This gear is the last reduction between a small motor and the wiping pad of a window robot. Heights are from the worm's axis.

1. The worm is brass, single start and right-handed, module 1 with a pressure angle of 20°, a lead angle of 7.5° and 9.6 mm across its tips. It passes 27 mm from the gear's axis, at right angles.
2. Reduction 46 : 1, in both directions.
3. The shaft has a knurled seat 10 mm across, from −4 to +10, with an 11.4 mm collar below it. A fixed bush begins at +10.5.
4. The round pocket has a radius of 25 mm and holds grease.
5. Output torque is 1.3 N m in steady wiping and 1.8 N m at stall; the worm turns at about 2,700 rpm.
6. It should run quietly. 100,000 a year.

Acetal runs well on brass, and quietly. Forty-six teeth of module 1 give a pitch radius of 23.2 mm, and the tips at 24.2 clear the pocket.

At stall the tooth force is 1.8 / 0.0232 = 78 N. The rim isn't hollowed to fit round the worm, so the teeth touch it near the middle of their face. At the pitch line the worm covers only 2 × √(4.8² − 3.8²) = 5.9 mm of the 8. With that width and a cautious form factor of 0.3, one tooth alone sees 78 / (5.9 × 1 × 0.3) = 44 MPa. Acetal yields at about 65 MPa at room temperature, so a stall leaves a margin of about 1.5, and less when the gear is warm.

The teeth lean by 7.5° to match the worm, and leaning teeth don't draw from a straight mould. So I mould a plain blank and hob the teeth afterwards, which also cuts them true to the bore. They are 0.15 mm thinner than half the pitch, which leaves backlash for the acetal to grow when warm.

The blank has a thin web between rim and hub, so that no thick section sinks. The hub is 14 mm long and fills the knurled seat. Its bore is 0.08 mm under size, so the knurl bites and carries the torque.

CAD program (build123d, mm):

```python
"""Worm wheel, about the Z axis. The worm's axis, from which the brief counts heights, is at z = 30 and passes on the +x side."""

import math
from build123d import *

DRAFT = 1
PRESS = 0.08
MODULE, TEETH, HELIX, PRESSURE_ANGLE, BACKLASH = 1, 46, 7.5, 20, 0.15
WORM_Z = 30
GEAR_W = 8
LEAD = math.pi * MODULE / math.cos(math.radians(HELIX))
GEAR_R = TEETH * LEAD / (2 * math.pi)
GEAR_HUB = (WORM_Z - GEAR_W / 2, 40)
SEAT_D = 10
UP = (Align.CENTER, Align.CENTER, Align.MIN)
CUT = Mode.SUBTRACT


def tan(degrees):
    return math.tan(math.radians(degrees))


def disc(d, z0, z1, at=((0, 0),), mode=Mode.ADD):
    """Plain cylinders between two heights."""
    with Locations([(x, y, min(z0, z1)) for x, y in at]):
        Cylinder(d / 2, abs(z1 - z0), align=UP, mode=mode)


def peg(d, root, tip, at=((0, 0),), mode=Mode.ADD, draft=DRAFT):
    """Drafted posts or core pins, d across at the tip."""
    radii = (d / 2 + abs(tip - root) * tan(draft), d / 2)
    with Locations([(x, y, min(root, tip)) for x, y in at]):
        Cone(*(radii if tip > root else radii[::-1]), abs(tip - root), align=UP, mode=mode)


def tooth_ring(z):
    """The involute outline at height z above the middle of the face; a gap looks along +x there."""
    angle = math.atan(tan(PRESSURE_ANGLE) / math.cos(math.radians(HELIX)))
    base, involute = GEAR_R * math.cos(angle), lambda a: math.tan(a) - a
    radii = (GEAR_R - 1.25 * MODULE, GEAR_R, GEAR_R + MODULE)
    halves = [(LEAD / 2 - BACKLASH) / (2 * GEAR_R) + involute(angle) - involute(math.acos(base / r)) for r in radii]
    flanks = []
    for k in range(TEETH):
        middle = (k + 0.5) * 2 * math.pi / TEETH + z * tan(HELIX) / GEAR_R
        for side in (-1, 1):
            flanks.append([Vector(r * math.cos(middle + side * h), r * math.sin(middle + side * h), WORM_Z + z) for r, h in zip(radii, halves)][::-side])
    edges = []
    for flank, following in zip(flanks, flanks[1:] + flanks[:1]):
        edges += [Edge.make_three_point_arc(*flank), Edge.make_line(flank[2], following[0])]
    return Wire(edges)


teeth = True

low, high = WORM_Z - GEAR_W / 2, WORM_Z + GEAR_W / 2
rim, hub = GEAR_R - 2.8, SEAT_D / 2 + 2.5
with BuildPart() as gear:
    if teeth:
        add(Solid.make_loft([tooth_ring(-GEAR_W / 2), tooth_ring(GEAR_W / 2)], ruled=True))
    else:
        disc(2 * (GEAR_R + MODULE), low, high)
    peg(2 * rim, low, WORM_Z - 1.2, mode=CUT, draft=3)
    peg(2 * rim, high, WORM_Z + 1.2, mode=CUT, draft=3)
    peg(2 * hub, WORM_Z, GEAR_HUB[0])
    peg(2 * hub, WORM_Z, GEAR_HUB[1])
    disc(SEAT_D - PRESS, *GEAR_HUB, mode=CUT)

result = gear.part
```
